Where a toothed belt is fixed to a moving plate, its last stretch must stay parallel to its track; otherwise the travel per motor turn changes near the ends. Design the piece that holds it there. Each machine has three, so 9,000 a year.

Datum: the plate's face, at the centre of a slot of 3 x 7 mm, its 7 mm across the belt. The belt is 6 mm wide. Its two runs arrive from opposite sides with their smooth backs 7.25 mm above the plate, then turn down through the slot together, 2 mm thick. The pull is 40 N.

The plate is 3 mm thick and has a 3 mm hole 9 mm to each side of the slot, along the belt. The track's face is 4 mm above the plate. Only a groove in it, 6.1 mm deep, leaves room above that. It is 6.2 mm wide between its lips, which end 1.8 mm in, and at least 8.7 mm wide where the belt runs. The track slides past all the time and must never be touched.

The shape is small and needed 9,000 times a year, so it is moulded in PA6-GF30, with 1° of draft on all but its two short pins.

A foot of 30 x 11 x 2 mm lies on the plate and stays 2 mm clear of the track. Two posts rise from it into the groove. They are 5.6 mm wide, which leaves 0.3 mm on each side, and stand 4 mm apart so that both belt ends pass down between them. Their tops are 7.25 mm up, exactly where the belt's back runs, and the inner edges are rounded to 1.5 mm so the belt does not turn over a sharp corner.

The belt itself must clear the track too. Where its ends leave the groove, their full 6 mm would have only (6.2 - 6) / 2 = 0.1 mm on each side, and an opening in the foot as wide as the plate's slot, 7 mm, would let them shift 0.5 mm and rub. So the foot's opening is 5.2 mm wide, and the belt's designer is asked to have both ends of each belt cut to 5 mm wide over their last 20 mm, from the turn on. They can then shift only 0.1 mm, which leaves (6.2 - 5) / 2 - 0.1 = 0.5 mm on each side.

Behind each post a rib, 2 mm thick and 10 mm long with the post, supports the belt and braces against its pull: 40 x 5.25 / (2 x 10² / 6) = 6.3 MPa.

Two pins, 0.08 mm oversize and 2.8 mm long, press into the plate. It needs no screws, and nothing stands out behind.

The part in FreeCAD (millimetres):

```python
"""Belt guide. Two posts reach into the track's groove; the belt's ends lie on their ribs and turn down between them."""

import math

import FreeCAD as App
import Part
from FreeCAD import Vector

BELT_PITCH = 2
BELT_BACK = 0.38
TEETH = 20
PITCH_R = TEETH * BELT_PITCH / (2 * math.pi)
BELT_OPENING = 5.2  # in the foot, across the belt's ends, which are cut to 5 wide to clear the track's lips
PLATE_T = 3
PLATE_GAP = 14
BELT_LIFT = PLATE_GAP - PITCH_R - BELT_BACK  # a moulded guide on the plate keeps the belt's run straight
BELT_FOOT, BELT_POST, BELT_RIB, BELT_TURN, BELT_DRAFT = (30, 11, 2), (2, 4.5, 5.6), (12, 2), 1.5, 1  # post: from, to, width; rib: to, width
BELT_PIN_D, BELT_PIN_X, BELT_PIN_PRESS = 3, 9, 0.08
SLOPE = math.tan(math.radians(BELT_DRAFT))


def drafted_box(x0, x1, width, height, inset):
    """A box on z = 0, centred on y, whose sides lean in by inset at the top."""
    w = width / 2
    box = Part.makeWedge(x0, 0, -w, -w + inset, x0 + inset,
                         x1, height, w, w - inset, x1 - inset)
    box.rotate(Vector(0, 0, 0), Vector(1, 0, 0), 90)
    return box


def rounded_wire(u, v, r, z):
    """The outline at distance r around the rectangle between two values on x and y."""
    (x0, x1), (y0, y1) = u, v
    k = r * math.sqrt(0.5)
    return Part.Wire([
        Part.makeLine(Vector(x0, y0 - r, z), Vector(x1, y0 - r, z)),
        Part.Arc(Vector(x1, y0 - r, z), Vector(x1 + k, y0 - k, z), Vector(x1 + r, y0, z)).toShape(),
        Part.makeLine(Vector(x1 + r, y0, z), Vector(x1 + r, y1, z)),
        Part.Arc(Vector(x1 + r, y1, z), Vector(x1 + k, y1 + k, z), Vector(x1, y1 + r, z)).toShape(),
        Part.makeLine(Vector(x1, y1 + r, z), Vector(x0, y1 + r, z)),
        Part.Arc(Vector(x0, y1 + r, z), Vector(x0 - k, y1 + k, z), Vector(x0 - r, y1, z)).toShape(),
        Part.makeLine(Vector(x0 - r, y1, z), Vector(x0 - r, y0, z)),
        Part.Arc(Vector(x0 - r, y0, z), Vector(x0 - k, y0 - k, z), Vector(x0, y0 - r, z)).toShape(),
    ])


near, far, wide = BELT_POST
length, width, thick = BELT_FOOT

# foot, with the opening for the belt's ends
u, v = (2 - length / 2, length / 2 - 2), (2 - width / 2, width / 2 - 2)
foot = Part.makeLoft([rounded_wire(u, v, 2, 0), rounded_wire(u, v, 2 - thick * SLOPE, thick)], True, True)
foot = foot.cut(drafted_box(-near, near, BELT_OPENING, thick, -thick * SLOPE))

# post, cut back to the rib on both sides; the cuts start inside the foot
post = drafted_box(near, BELT_RIB[0], wide, BELT_LIFT, BELT_LIFT * SLOPE)
turn = [e for e in post.Edges if e.CenterOfMass.z > BELT_LIFT - 0.01 and e.CenterOfMass.x < far]
post = post.makeFillet(BELT_TURN, turn)
low, high = thick / 2, BELT_LIFT + 1
for v in ((BELT_RIB[1] / 2, wide / 2 + 1), (-wide / 2 - 1, -BELT_RIB[1] / 2)):
    u = (far, BELT_RIB[0] + 2)
    post = post.cut(Part.makeLoft([rounded_wire(u, v, low * SLOPE, low),
                                   rounded_wire(u, v, high * SLOPE, high)], True, True))

pins = [Part.makeCylinder((BELT_PIN_D + BELT_PIN_PRESS) / 2, PLATE_T - 0.2,
                          Vector(s * BELT_PIN_X, 0, 0), Vector(0, 0, -1)) for s in (-1, 1)]

part = foot.multiFuse([post, post.mirror(Vector(0, 0, 0), Vector(1, 0, 0))] + pins).removeSplitter()
result = part.makeChamfer(0.4, [e for e in part.Edges if e.CenterOfMass.z < 0.3 - PLATE_T])
Part.show(result)
```
